Each battery pack of our drone has two sliding latches in its lid, which a hand squeezes together to free the pack. Please design the piece that keeps them in and limits their stroke. Two per aircraft, 300 a year.

From the centre line and the front of its recess, y aft: the recess is 136 wide, which is the lid's full width, so it is open at both sides. It is 2 deep, and runs 24.3 to the lid's open aft edge, where the corners have 2 mm radii. Pilot holes for 2.9 mm tapping screws are at x = -45, 0 and 45, y = 5.3.

The latches are 8 wide and slide along x at y = 14.3, with their tops 0.2 below the recess floor. Each has two thumb ribs that rise flush with the lid. At rest the outer rib's outer face is at x = 58 and the inner rib's inner face at x = 25.5. They must move 5.5 inward and no more. A spring pushes them apart with about 4 N, 10 N when squeezed. Rain and sun.

A flat plate can do both jobs if its windows act as the stops. I make it 136 × 24 mm and 2 mm thick, so it lies flush in the recess, with 2 mm corners to match the lid.

Each window runs from x = 20 to 58. At rest the outer rib leans on the outer end. Squeezed by 5.5 mm, the inner rib meets the inner end. No other stop is needed, and the ends see only the spring's 4 N and the thumb. The window is 8.6 mm wide, which leaves the ribs 0.3 mm at each side.

The screws sit ahead of the windows in 3.2 mm holes, with about 3 mm of plate between hole and window. ABS sheet, cut by water jet, is stiff enough for these forces and needs no tool at 300 a year. A laser would melt its edges and give off hydrogen cyanide. Paint keeps the sun off it.

The model, in build123d:

```python
"""Latch cover. Its origin is on the centre line at the plate's front edge, 0.3 aft of the recess's front, with z = 0 on the recess floor.
latch_y, latch_cover_y and the screws' y count from the lid's front edge."""

from build123d import *

SIDES = (1, -1)  # left, right
deck_t = 2
lid_w = 136
lid_l = 246
latch_y = 236
latch_w = 8
latch_window, latch_cover_y, latch_screws = (20, 58), 222, [(x, 227) for x in (-45, 0, 45)]

with BuildPart() as cover:
    with BuildSketch():
        with Locations((0, (lid_l - latch_cover_y) / 2)):
            RectangleRounded(lid_w, lid_l - latch_cover_y, 2)
        with Locations(*[(s * sum(latch_window) / 2, latch_y - latch_cover_y) for s in SIDES]):
            Rectangle(latch_window[1] - latch_window[0], latch_w + 0.6, mode=Mode.SUBTRACT)
        with Locations(*[(x, y - latch_cover_y) for x, y in latch_screws]):
            Circle(1.6, mode=Mode.SUBTRACT)
    extrude(amount=deck_t)

result = cover.part
```
